Two of these stand under each motor and tie it to the machine's base, so 4,000 are needed a year. The motor's flat underside is 102.5 mm below the shaft axis, and the axis must be 116.5 mm above the base. For each foot the underside has two M8 threads, 17 mm deep, 47.5 mm to each side of the centre line; the base takes M12 bolts 119 mm to each side. An upward belt pull can lift the more heavily loaded foot with 3.7 kN, and nothing may stand out below toward the base.

The two heights leave exactly 14 mm, and a plain bar of that thickness does the job. The foot is therefore S235 flat bar, 45 x 14 mm, sawn to 264 mm, drilled and painted.

The 14 mm bolt holes are 238 mm apart, with 6 mm of steel outside each. The M8 screws enter from below in counterbores 8.5 mm deep, so their 8 mm heads stay 0.5 mm clear of the base. That leaves 5.5 mm under each head and lets a 20 mm screw reach 14.5 mm into the motor.

The counterbored section is the weakest. Each bolt holds down 1.87 kN at a lever of 71.5 mm, which is 134 N·m. The section left there has a modulus of about 1,050 mm³, so the stress is near 130 MPa, against a yield of 235 MPa.

CAD program (OpenSCAD, mm):

```openscad
// Foot.

$fn = 96;

CLEAR_8 = 9;
FOOT_L = 264;
FOOT_W = 45;
FOOT_T = 14;
FOOT_HOLE_D = 14;
FOOT_HOLE_SPAN = 238;
FOOT_HOLE_CHAMFER = 0.8;
FOOT_SCREW_SPAN = 95;
FOOT_SINK_D = 14;
FOOT_SINK_DEPTH = 8.5;
eps = 0.01;

// Through hole, chamfered at the top face
module foot_hole() {
    translate([0, 0, -eps])
        cylinder(d = FOOT_HOLE_D, h = FOOT_T + 2 * eps);
    translate([0, 0, FOOT_T - FOOT_HOLE_CHAMFER - eps])
        cylinder(
            r1 = FOOT_HOLE_D / 2 - eps,
            r2 = FOOT_HOLE_D / 2 + FOOT_HOLE_CHAMFER + eps,
            h = FOOT_HOLE_CHAMFER + 2 * eps
        );
}

// Screw hole, with the head sunk into the underside
module screw_hole() {
    translate([0, 0, -eps]) {
        cylinder(d = CLEAR_8, h = FOOT_T + 2 * eps);
        cylinder(d = FOOT_SINK_D, h = FOOT_SINK_DEPTH + eps);
    }
}

module foot() {
    difference() {
        translate([-FOOT_L / 2, -FOOT_W / 2, 0])
            cube([FOOT_L, FOOT_W, FOOT_T]);
        for (way = [1, -1]) {
            translate([way * FOOT_HOLE_SPAN / 2, 0, 0])
                foot_hole();
            translate([way * FOOT_SCREW_SPAN / 2, 0, 0])
                screw_hole();
        }
    }
}

foot();
```
